The front door of a server cabinet has a bowed, perforated middle. Its hinged edge needs an upright member that frames the mesh and carries the hinge lugs. One per cabinet.

Positions are from the cabinet's centreline and the frame's front face:
- The mesh is 1.5 thick, its outer face curved to a radius of 2,400 with its crown 36.5 forward. It ends 227 from the centreline.
- The door hangs on the left, seen from the front. The hinge axis stands 283 out and 23.5 forward. The door turns 120 degrees, and the cabinet's side is at 300.
- Two fixed hinge ears, 4 thick with a 2 mm pin head beneath, have their tops 216.75 and 1,656.75 above the door's lower edge. The door's edge must pass them as it swings, and lift 18 to come off.
- The door is 1,922 high.
- A 100 N push on the open door puts 2,130 N on each hinge lug.

The lugs bring 2,130 N into a thin section, so I choose S355, 1.5 thick. The constant profile is roll formed, with two notches cut in line.

From the middle outwards, the profile starts with a lip that follows the mesh at about 5 degrees and overlaps it by 12 mm. It lies in front, so it covers the mesh's cut edge and gives a line for spot welds. Then the sheet steps forward to a rounded crest and slopes back at 12 degrees to the door's edge, 296 out. That is 4 short of the cabinet's side, for the corner to turn beside a neighbour. The edge folds back toward the frame and stops 8 in front of it. Skin and edge together form the corner into which the lugs are welded.

Each notch in the edge is 26 high. The ear with its pin head takes 6, and the rest lets the door rise 18 and come off. The stile is powder coated with the welded door.

The model, in CadQuery:

```python
"""Hinge stile."""

from itertools import pairwise
from math import asin, cos, radians, sin, tan
import cadquery as cq

HALF_W, HEIGHT = 300, 1991
SHEET = 1.5
HEAVY = 4
SILL_TOP = 66
POST_L = HEIGHT - SHEET - SILL_TOP
POST_MID = SILL_TOP + POST_L / 2
DOOR_LOW = 69
EDGE_GAP = 8
DOOR_D = 29
DOOR_X = HALF_W - 4  # the doors end short of the sides, to open in a row of cabinets
DOOR_H = HEIGHT - DOOR_LOW
DOOR_WALL = DOOR_X - SHEET  # inner face of every door's outer edge
BOW_R, BOW_CROWN, MESH_X = 2400, -36.5, 227  # the front mesh: radius, middle of its face, edge
STILE_SLOPE, CREST_X, CREST_R, BEVEL_X, STILE_LIP_X = 12, 246, 12, 229, 215
LAP_X = (STILE_LIP_X + MESH_X) / 2  # line of the spot welds
LAP_ANGLE = asin(LAP_X / BOW_R)
HINGE_Y = 23.5
HINGE_SPREAD = 720
PIN_L = 16
PIN_HEAD = 2
EAR_RISE = 26


def strip(points, t, radii, length):
    """Upright length of bent sheet. The points follow one face and the metal lies to their left; radii are those inside the bends."""
    near = [cq.Vector(*p) for p in points]
    ways = [(b - a).normalized() for a, b in pairwise(near)]
    left = [cq.Vector(-w.y, w.x) for w in ways]
    far = [p + (a + b) * (t / (1 + a.dot(b))) for p, a, b in zip(near, left[:1] + left, left + left[-1:])]
    body = cq.Workplane("XY").polyline(near + far[::-1]).close().extrude(length)
    for p, q, r, (a, b) in zip(near[1:-1], far[1:-1], radii, pairwise(ways)):
        outside = a.cross(b).z > 0
        for corner, radius in ((p, r + t * outside), (q, r + t * (not outside))):
            body = body.edges(cq.selectors.NearestToPointSelector((corner.x, corner.y, length / 2))).fillet(radius)
    return body


def ear_tops(hand):
    """Heights of the ears of a right-hand (1) or left-hand (-1) pair of hinges."""
    return [POST_MID + z + hand * (EAR_RISE - HEAVY / 2) + HEAVY / 2 for z in (-HINGE_SPREAD, HINGE_SPREAD)]


def hinge_notches(hand):
    """Ways for the ears through a door's edge, long enough for it to lift off."""
    height = HEAVY + PIN_HEAD + PIN_L + 4
    return (
        cq.Workplane("XY")
        .pushPoints([(hand * DOOR_WALL, (2 - HINGE_Y) / 2, z + 1 - DOOR_LOW - height) for z in ear_tops(hand)])
        .box(2 * HEAVY, HINGE_Y - 2, height, centered=(True, True, False))
    )


def stile_face(x):
    """Depth of the stile's sloping face."""
    return -DOOR_D - (DOOR_X - x) * tan(radians(STILE_SLOPE))


def lap(x):
    """Point on the back of the stile's lip, which lies on the bow."""
    return x, BOW_CROWN + BOW_R * (1 - cos(LAP_ANGLE)) + (x - LAP_X) * tan(LAP_ANGLE)


lip = [(x + SHEET * sin(LAP_ANGLE), y - SHEET * cos(LAP_ANGLE)) for x, y in (lap(STILE_LIP_X), lap(BEVEL_X))]
profile = [*lip, (CREST_X, stile_face(CREST_X)), (DOOR_X, -DOOR_D), (DOOR_X, -EDGE_GAP)]

stile = strip(profile, SHEET, [SHEET, CREST_R, SHEET], DOOR_H).mirror("YZ").cut(hinge_notches(-1))

result = stile
```
